Between an air cylinder and the guide housing above it we need a joining piece that keeps both on one axis. Zero is the cylinder's top face, 52 mm square; the housing's foot, also 52 square, lies at 13.

From below, the cylinder's round boss, 27.96 mm, stands up to 3. From above, a 25 mm ram dips to 4.5 and rises 15 mm on each stroke round a 16 mm rod. The space there is otherwise closed by a seal and a bush. The housing has a 37 mm recess, free for 5.1 mm above its foot.

Four M5 screws pass through on a 40 mm square and clamp with 14 kN in all. One 3 mm m6 dowel, 20 long, at x 13, y 21.3, is to be held here and locates both neighbours. Indoor use; 400 a year.

Two centrings have to agree, so the 28 mm bore and the 36.96 spigot are milled in one set-up. The bore takes the cylinder's boss and lets the ram through with 1.5 mm all round. The spigot rises 5 mm into the housing's recess, 0.1 short of what lies above.

I use S235 flat bar, with the underside ground and the whole blackened; blackening hardly changes the fits. It weighs about 0.22 kg, some 0.14 more than aluminium would. The dowel presses into a 2.97 hole.

When the ram rises, the space round the rod grows by π/4 × (25² − 16²) × 15 = 4.3 cm³. A 3 mm breather through the −x side, 8 above the underside, lets that air in and out. The screws get 5.5 holes, so spigot, bore and dowel do the locating.

The model, in build123d:

```python
"""Adapter plate."""

from build123d import *

SIDE = 52  # cylinder, plate and housing share this square
EDGE = 0.4  # broken edges
LEAD = 0.5  # lead-in of bores and spigots
SMALL_LEAD = 0.3  # the same at dowel seats and short pilots
PLAY = 0.04  # off the diameter of a pilot or a running shaft
BOLT_SQUARE = 40  # mounting holes of a 40 mm compact cylinder
BOLT_HOLE = 5.5
DOWEL_AT = (13, 21.3)
DOWEL_TIGHT = 2.97
BOSS_D = 28  # the bore; it fits over the cylinder's boss, which centres the plate
PLATE_T, PLATE_R = 13, 4
SPIGOT_D, SPIGOT_H = 37, 5
BREATHER_D, BREATHER_Z = 3, 8
UP = (Align.CENTER, Align.CENTER, Align.MIN)
BOLTS = [(i * BOLT_SQUARE / 2, j * BOLT_SQUARE / 2) for i, j in ((1, 1), (-1, 1), (-1, -1), (1, -1))]


def turned(outline):
    """The half section of a round piece, from its (diameter, z) corners."""
    with BuildSketch(Plane.XZ) as section:
        with BuildLine():
            Polyline([(d / 2, z) for d, z in outline], close=True)
        make_face()
    return section.sketch


top = PLATE_T + SPIGOT_H
bore = turned([(0, 0), (BOSS_D + 2 * LEAD, 0), (BOSS_D, LEAD), (BOSS_D, top - LEAD), (BOSS_D + 2 * LEAD, top), (0, top)])
with BuildPart() as plate:
    with BuildSketch():
        RectangleRounded(SIDE, SIDE, PLATE_R)
    extrude(amount=PLATE_T)
    chamfer(plate.edges().filter_by(Plane.XY), EDGE)
    Cylinder((SPIGOT_D - PLAY) / 2, top, align=UP)
    chamfer(plate.faces().sort_by(Axis.Z)[-1].edges(), LEAD)
    revolve(bore, Axis.Z, mode=Mode.SUBTRACT)
    with Locations((0, 0, PLATE_T)):
        with Locations(*BOLTS):
            CounterSinkHole(BOLT_HOLE / 2, BOLT_HOLE / 2 + EDGE, counter_sink_angle=90)
        with Locations(DOWEL_AT):
            CounterSinkHole(DOWEL_TIGHT / 2, DOWEL_TIGHT / 2 + SMALL_LEAD, counter_sink_angle=90)
    with BuildSketch(Plane.YZ), Locations((0, BREATHER_Z)):
        Circle(BREATHER_D / 2)
    extrude(amount=-SIDE / 2, mode=Mode.SUBTRACT)

result = plate.part
```
